Design a disc winding for the lowest coil of a three-phase transformer, 450 a year: with one disc on each of the two coils above, it forms an extended delta that must give 630 V within 2%, shifted by about 22.5°, at 15.4 V a turn. From the coil's axis, it sits on sticks with a rounded outline of 516 x 364 mm, a like disc sits 493 mm above, and the next disc along the coil starts 46 mm from this one's near face and needs a 10 mm air gap; three terminal tabs, 25 x 3 mm, leave at the front on the far face, one rising at 19°, one level and 21 mm below the axis, one falling at 29°. The delta part carries 39.7 A and the extension 68.7 A, or about 930 A with all outputs shorted, in 40 °C air with 115 K rise.

Whole turns have to give both voltage and angle. With 32 turns in the delta part and 6 in the extension, the line voltage is 15.4 × √(32² + 3 × 6² + 3 × 32 × 6) = 636 V, at 22.8°.

Both parts are one unbroken aluminium strip, wound in a spiral with one turn to a layer, so there is no joint in series inside the disc. The tabs lie on turns 1, 32 and 38, and later turns climb over the feet of the first two.

- **Strip, 35.7 x 0.9 mm:** with its paper it fills the 36 mm width. The extension runs at 68.7 / 32.1 = 2.1 A/mm².
- **Build:** 38 turns of 1.2 mm make 45.6 mm, and the disc is 459 mm high, 34 mm from the next coil's. A 1.25 mm strip would leave only 7 mm.
- **Rim:** six turns of glass tape, 1.5 mm in all, hold the last turn and its tab, which have no later turn over them.

A 45 mm wide aramid flag under the last turn stands 9.5 mm out across the gap.

The part in build123d (millimetres):

```python
"""Secondary disc 1A."""

from math import cos, sin
from build123d import *

CORE_Z = 907
LIMB_PITCH = 493
COIL_Z = [CORE_Z + k * LIMB_PITCH for k in (-1, 0, 1)]
CENTRE_Y, CENTRE_Z = 108, 32
DISC_BORE_R = 150.4
DISC_W, DISC_GAP, GROUP_GAP, FIRST_DISC_X = 36, 10, 25, -280
DISC_GAPS = (DISC_GAP, DISC_GAP, DISC_GAP, GROUP_GAP) * 3
DISC_FACE = [FIRST_DISC_X + (k + 1) * DISC_W + sum(DISC_GAPS[:k]) for k in range(len(DISC_GAPS))]
FLAG_W, FLAG_T, FLAG_PLAY = 45, 0.5, 0.5  # aramid paper under each welded turn of a disc; the last stands out across the gap
WIDE_TURNS, NARROW_TURNS = (32, 6), (11, 18)  # delta part and extension
DISC_TURNS = (WIDE_TURNS, NARROW_TURNS, NARROW_TURNS, WIDE_TURNS)  # discs 1 to 4 of a group: 636, 632, 632 and 636 V at +22.8, +7.7, -7.7 and -22.8 degrees
DISC_PAPER = 0.3  # lapped aramid, both sides together; the covered strip is as wide as the disc
DISC_STRIP_T = {WIDE_TURNS: 0.9, NARROW_TURNS: 1.25}
RIM_BAND_TURNS = 6
RIM_TAPE_T = 0.25
TAB_W = 25
TAB_T = 3
TAB_HOLE_R = 257
TAB_FOOT, TAB_BEND = 36, 3  # half hard (H14); the foot is cold pressure welded across one turn, and the bend lies outside the disc
TAB_REACH = {"Start tab": 105, "Inner shift tab": 99, "Middle shift tab": 89, "Outer shift tab": 78, "Rim shift tab": 68, "Finish tab": 61}  # turn to hole
DISC_TABS = [("Finish tab", f"{shift} shift tab", "Start tab") for shift in ("Rim", "Middle", "Outer", "Inner")]  # of discs 1 to 4, from the top
TAB_TURNS = [(sum(turns), turns[k > 1], 1) for k, turns in enumerate(DISC_TURNS)]  # the turns on which those tabs lie
FOOT_PAD_T = 1  # tape over a foot; it tapers out to the flag's width, as a ramp for the next turn
LASH_AT = -61
LASH_T = 1
LASHED = [name for name in TAB_REACH if name != "Finish tab"]
ROW_PITCH, ROW_SHIFT = 70, (14, -5, 37)  # six staggered rows round the front of each coil
X = Vector(1, 0, 0)


def span(u0, u1, v0, v1):
    """A rectangle between two pairs of coordinates."""
    with BuildSketch(mode=Mode.PRIVATE) as s:
        with Locations(((u0 + u1) / 2, (v0 + v1) / 2)):
            Rectangle(abs(u1 - u0), abs(v1 - v0))
    return s.sketch


def oval(r):
    """The outline of the coil's layer with corner radius r."""
    with BuildSketch(mode=Mode.PRIVATE) as s:
        RectangleRounded(2 * (CENTRE_Y + r), 2 * (CENTRE_Z + r), r)
    return s.sketch


def build_of(k, turns):
    """The radial build of so many turns of disc k."""
    return turns * (DISC_STRIP_T[DISC_TURNS[k]] + DISC_PAPER)


def terminal(coil, disc, row):
    """The hole of a disc's tab (row 0 is the highest) beside the disc's far face, and the way the tab points. The turn under its foot places it."""
    k, arc = disc % 4, ROW_SHIFT[coil] + (1.5 + disc % 2 - 2 * row) * ROW_PITCH
    straight = max(-CENTRE_Z, min(CENTRE_Z, arc))
    angle = (arc - straight) / TAB_HOLE_R
    out = Vector(0, -cos(angle), sin(angle))
    r = DISC_BORE_R + FLAG_T + build_of(k, TAB_TURNS[k][row]) + TAB_REACH[DISC_TABS[k][row]]
    return Vector(DISC_FACE[disc] + TAB_BEND, -CENTRE_Y, COIL_Z[coil] + straight) + out * r, out


def wound_in(name):
    """What lies between a disc's turns at a tab whose hole is the origin: the padded foot, and the ends of the lashing."""
    root, top = -TAB_REACH[name], TAB_T + FOOT_PAD_T - TAB_REACH[name]
    with BuildPart() as p:
        with BuildSketch(Plane.XY.offset(-TAB_BEND)):
            Polygon((root, -FLAG_W / 2), (top, -TAB_W / 2 - FOOT_PAD_T), (top, TAB_W / 2 + FOOT_PAD_T), (root, FLAG_W / 2), align=None)
            if name in LASHED:
                add(span(LASH_AT, LASH_AT + LASH_T, -TAB_W / 2, TAB_W / 2))
        extrude(amount=TAB_BEND - TAB_FOOT - FOOT_PAD_T)
    return p.part


k = 0
coil = 0

middle, turns, band = Vector(DISC_FACE[k] - DISC_W / 2, 0, COIL_Z[coil]), sum(DISC_TURNS[k]), RIM_BAND_TURNS * RIM_TAPE_T
places = [Plane(hole - middle, out, X) for hole, out in (terminal(coil, k, row) for row in range(3))]
with BuildPart() as p:
    with BuildSketch(Plane.YZ):
        add(oval(DISC_BORE_R + build_of(k, turns) + band))
        for name, turn, place in zip(DISC_TABS[k], TAB_TURNS[k], places):
            over = FOOT_PAD_T + build_of(k, turns - turn) + LASH_T * (name in LASHED) + band
            foot = place.from_local_coords((TAB_T / 2 - TAB_REACH[name], 0))
            with Locations(Plane((foot.Y, foot.Z), (place.x_dir.Y, place.x_dir.Z))):
                RectangleRounded(TAB_T + 2 * over, TAB_W + 2 * over, over)
        make_hull()
        add(oval(DISC_BORE_R), mode=Mode.SUBTRACT)
    extrude(amount=DISC_W / 2, both=True)
    for name, place in zip(DISC_TABS[k], places):
        add(place * wound_in(name), mode=Mode.SUBTRACT)
    with BuildSketch(places[0].offset(-TAB_BEND)):
        under = -TAB_REACH["Finish tab"] - build_of(k, 1)
        add(span(under - FLAG_T, under, -FLAG_W / 2, FLAG_W / 2))
    extrude(amount=DISC_GAPS[k] - FLAG_PLAY)

result = p.part
```
